A survey robot carries each of its batteries in a seat on its flat aluminium floor. Design that seat. Datum: centre of the battery's underside, x pointing outward.

- The battery is 168 mm along x, 208 across and 260 high, has its edges rounded to 4 mm, and weighs 24 kg.
- It slides in from the outer end, which must stay open, and stops with its inner face at x = −84.
- Guide it sideways with about 1 mm of play each side.
- A hold-down strap comes down beside both flanks from x = −37 to −7; leave that free.
- On either flank a live pole, 16 mm in diameter, may stick out 10 mm at x = 50, its centre 35 mm above the underside. Keep metal at least 12 mm below it.
- A removable stop stands at x = 87.
- The seat may raise the battery by 3 mm at most.
- Braking at 1.9 m/s² pushes the battery with 46 N.
- 20 a year.

The battery must slide in, stop and stay clear of its own poles, so the tray is a flat base with three low flanges and no outer end. It is laser-cut from 2 mm 5052-H32 and folded, which needs no tooling for 20 a year and welds to the aluminium floor. The 2 mm base keeps within the 3 mm of height allowed.

The inner flange runs the full 206 mm width and stops the battery at x = −84, so the 46 N push is spread over its whole edge. Two side flanges stand 105 mm from the centre line, giving 1 mm of play each side. They run only from x = −5 to 82, which leaves 2 mm to the strap.

All flanges are 14 mm high. The pole's underside is 27 mm above the battery's, or 29 above the floor, so 15 mm of air remains below it.

The part in CadQuery (millimetres):

```python
"""Battery tray. A stop at its inner end, and a guide each side of its open one.

z = 0 is the tray's underside, on the floor; the battery's underside, the brief's datum, lies at z = 2.
"""

import cadquery as cq

SKIN = 2
Z = cq.Vector(0, 0, 1)
BATTERY = (168, 208, 260)
BATTERY_R = 182
TRAY_H = 14
TRAY_PLAY = 1
STRAP_W = 30
STRAP_R = 160


def flange(a, b, t, height):
    """Folds up a flange from the edge a to b of a floor that lies on z = 0, to the left of that edge."""
    a, b = cq.Vector(*a), cq.Vector(*b)
    along = (b - a).normalized()
    plane = cq.Plane(origin=a, xDir=along.cross(Z), normal=along * -1)
    return (
        cq.Workplane(plane)
        .moveTo(-t, 0)
        .lineTo(0, 0)
        .tangentArcPoint((2 * t, 2 * t), relative=False)
        .lineTo(2 * t, height)
        .lineTo(t, height)
        .lineTo(t, 2 * t)
        .tangentArcPoint((0, t), relative=False)
        .lineTo(-t, t)
        .close()
        .extrude(-(b - a).Length)
    )


x, y = BATTERY[0] / 2 - SKIN, BATTERY[1] / 2 + TRAY_PLAY - SKIN
strap = STRAP_R + STRAP_W / 2 + SKIN - BATTERY_R
part = cq.Workplane("XY").box(2 * x, 2 * y, SKIN, centered=(True, True, False))
for a, b in (((x, y), (strap, y)), ((-x, y), (-x, -y)), ((strap, -y), (x, -y))):
    part = part.union(flange(a, b, SKIN, TRAY_H))

result = part
```
